Two trailing casters carry the rear of an 85 kg field robot, and each needs a fork: 600 a year. Heights are from the ground, lengths from the vertical swivel axis. A welded stem with a 15.4 mm spigot and a 25 mm shoulder rests on the fork's top at 164 mm. The wheel, 150 mm in diameter and 78 mm wide, turns on an M8 bolt 75 mm behind the axis and 75 mm up; its bearings and spacers are 82 mm long over all. Up to 420 N comes up through the wheel. Mud and wet grass are normal.

The fork is one blank of 4 mm S355, laser cut and bent twice into a U, then coated after the stem is welded in. Its inside width is 82 mm, so the bolt clamps the spacers and the tyre keeps 2 mm a side.

The top is 64 mm long and has a 16 mm hole for the spigot. Its underside, at 160 mm, stays about 20 mm from the tyre, which leaves room for mud.

Each cheek brings up 210 N at 75 mm behind the stem. That twists the 64 x 4 mm top with 16 N m, about 48 MPa of shear, and bends it beside the stem's shoulder with about 38 MPa. Together they count as some 90 MPa, far below yield.

The cheeks sweep back to a 25 mm radius round the 8.5 mm bolt hole. Each also has two 5.5 mm holes.

CAD program (build123d, mm):

```python
"""Caster fork."""

import math
from build123d import *

def sin(degrees):
    return math.sin(math.radians(degrees))


def cos(degrees):
    return math.cos(math.radians(degrees))


SIDES = (1, -1)
X = Vector(1, 0, 0)
Z = Vector(0, 0, 1)
UP = (Align.CENTER, Align.CENTER, Align.MIN)
CLEAR = {3: 3.4, 4: 4.5, 5: 5.5, 6: 6.6, 8: 8.5}  # clearance holes by thread
TRAIL = 75
CASTER_R = 75
FORK_T, FORK_HALF, FORK_TOP, FORK_LENGTH = 4, 41, 164, 64


def seat(at, axis=Z, across=None):
    """A place whose z points along the axis."""
    return Location(Plane(Vector(at), x_dir=across, z_dir=Vector(axis)))


def rod(d, start, axis, length, mode=Mode.ADD):
    with Locations(seat(start, axis)):
        Cylinder(d / 2, length, align=UP, mode=mode)


def hole(d, start, axis, depth):
    rod(d, start, axis, depth, Mode.SUBTRACT)


def folded(line, t, plane, start, end):
    """Sheet of thickness t along a middle line, from start to end along the plane's normal; inside radius t."""
    points = [Vector(p) for p in line]
    ways = [(b - a).normalized() for a, b in zip(points, points[1:])]
    normals = [Vector(-w.Y, w.X) for w in ways]
    mitres = [normals[0], *[(a + b) / (1 + a.dot(b)) for a, b in zip(normals, normals[1:])], normals[-1]]
    left, right = ([p + m * (s * t / 2) for p, m in zip(points, mitres)] for s in SIDES)
    with BuildSketch(plane.offset(start)) as section:
        with BuildLine():
            Polyline(*left, *reversed(right), close=True)
        make_face()
        for k in range(1, len(points) - 1):
            inner, outer = (left, right) if ways[k - 1].cross(ways[k]).Z > 0 else (right, left)
            fillet(section.vertices().sort_by_distance(inner[k])[0], t)
            fillet(section.vertices().sort_by_distance(outer[k])[0], 2 * t)
    extrude(section.sketch, end - start, dir=plane.z_dir)


SIDE_VIEW = Plane.YZ  # (y, z), normal +x
FRONT_VIEW = Plane.XZ  # (x, z), normal -y
STEM_HOLE = 16

cheek, top, knee = FORK_HALF + FORK_T / 2, FORK_TOP - FORK_T / 2, FORK_TOP - 16
with BuildPart() as part:
    folded([(-cheek, knee), (-cheek, top), (cheek, top), (cheek, knee)], FORK_T, FRONT_VIEW, -FORK_LENGTH / 2, FORK_LENGTH / 2)
    for x in (FORK_HALF, -FORK_HALF - FORK_T):
        with BuildSketch(SIDE_VIEW.offset(x)):
            with BuildLine():
                nose = [(-TRAIL + 25 * cos(a), CASTER_R + 25 * sin(a)) for a in (135, 225, 315)]
                ThreePointArc(*nose)
                Polyline(nose[2], (FORK_LENGTH / 2, knee - 2), (FORK_LENGTH / 2, knee), (-FORK_LENGTH / 2, knee), nose[0])
            make_face()
        extrude(amount=FORK_T)
    for d, y, z in ((CLEAR[8], -TRAIL, CASTER_R), (5.5, -28, 136), (5.5, 6, 136)):
        hole(d, (-60, y, z), X, 120)
    hole(STEM_HOLE, (0, 0, FORK_TOP), -Z, FORK_T)

result = part.part
```
